An energy chain needs something to lie in. It is 87 wide over its widest links and 34 high, and with cables and a full sealant hose it weighs about 50 N. Two places on the machine need such a support, and I want one part for both, 120 a year.

Place A is beside the bed. The support rests on two welded steel arms, 25 wide, that start 105 and 1,075 from its near end. The chain's lying run starts at 60 and is 1,423 long at the end of the travel, where it is longest.

Place B is behind a steel box beam. The chain's floor is 26 below the beam's underside, its centre line is 48 behind the beam's back face, and only that face can hold the support. The run starts at 690 and is at most 813 long.

In both places the chain's fixed end takes two M6 screws from below, 12 and 36 from its start and 15 off the centre line, toward the bed or beam.

This is a folded channel in 2 mm DC01 sheet, 1,500 long and 96 wide outside. Inside it is 92, which leaves the 87 wide chain 2.5 each side. At its longest the run ends 17 before the channel's end beside the bed, and 3 past it behind the beam, where the chain already turns up into its bend.

The walls differ because of the beam. The chain's floor hangs 26 below the beam's underside, so an ordinary low wall would barely reach the back face. The wall on that side is 70 high from the tray's underside and overlaps the beam by 42, enough to weld. The other wall only keeps the chain in, and 30 does that. Beside the bed the floor is welded to the two arms.

The two places need the chain's end at different points, so the floor has both pairs of 6.6 holes: at 72 and 96 from one end, and at 702 and 726. One blank and two bends then serve both. Laser cutting makes the spare holes almost free, while a second part would need its own stock.

The model, in FreeCAD:

```python
"""Tray. The origin is the middle of the floor's underside: the near end is at x = -750, and the high wall, on -y, faces the bed or beam."""

import math
import FreeCAD as App
import Part
from FreeCAD import Vector

CLEAR = {3: 3.4, 4: 4.5, 5: 5.5, 6: 6.6, 8: 9, 10: 11}
TRAY = (96, 30, 1500)
TRAY_T = 2
TRAY_WALL = 70
CHAIN_HOLES = [(12, -15), (36, -15)]
TRAY_HOLES_FROM = (-690, -60)


def channel(t, length, width, legs):
    """Sheet metal channel along x, with its floor on z = 0; its width and legs are outside sizes."""
    x, y = -length / 2, width / 2

    def line(a, b):
        return Part.LineSegment(Vector(x, *a), Vector(x, *b)).toShape()

    def bend(side, radius):
        """Quarter circle from the wall on that side (-1 or 1) to the floor."""
        yc, zc = side * (y - 2 * t), 2 * t
        d = radius * math.sqrt(0.5)
        return Part.Arc(
            Vector(x, yc + side * radius, zc),
            Vector(x, yc + side * d, zc - d),
            Vector(x, yc, zc - radius),
        ).toShape()

    profile = Part.Wire([
        line((-y, legs[0]), (-y, 2 * t)),
        bend(-1, 2 * t),
        line((-y + 2 * t, 0), (y - 2 * t, 0)),
        bend(1, 2 * t),
        line((y, 2 * t), (y, legs[1])),
        line((y, legs[1]), (y - t, legs[1])),
        line((y - t, legs[1]), (y - t, 2 * t)),
        bend(1, t),
        line((y - 2 * t, t), (-y + 2 * t, t)),
        bend(-1, t),
        line((-y + t, 2 * t), (-y + t, legs[0])),
        line((-y + t, legs[0]), (-y, legs[0])),
    ])
    return Part.Face(profile).extrude(Vector(length, 0, 0))


tray = channel(TRAY_T, TRAY[2], TRAY[0], (TRAY_WALL, TRAY[1]))
holes = [
    Part.makeCylinder(CLEAR[6] / 2, TRAY_T + 2, Vector(x0 + x, y, -1))
    for x0 in TRAY_HOLES_FROM
    for x, y in CHAIN_HOLES
]

result = tray.cut(holes)
Part.show(result)
```
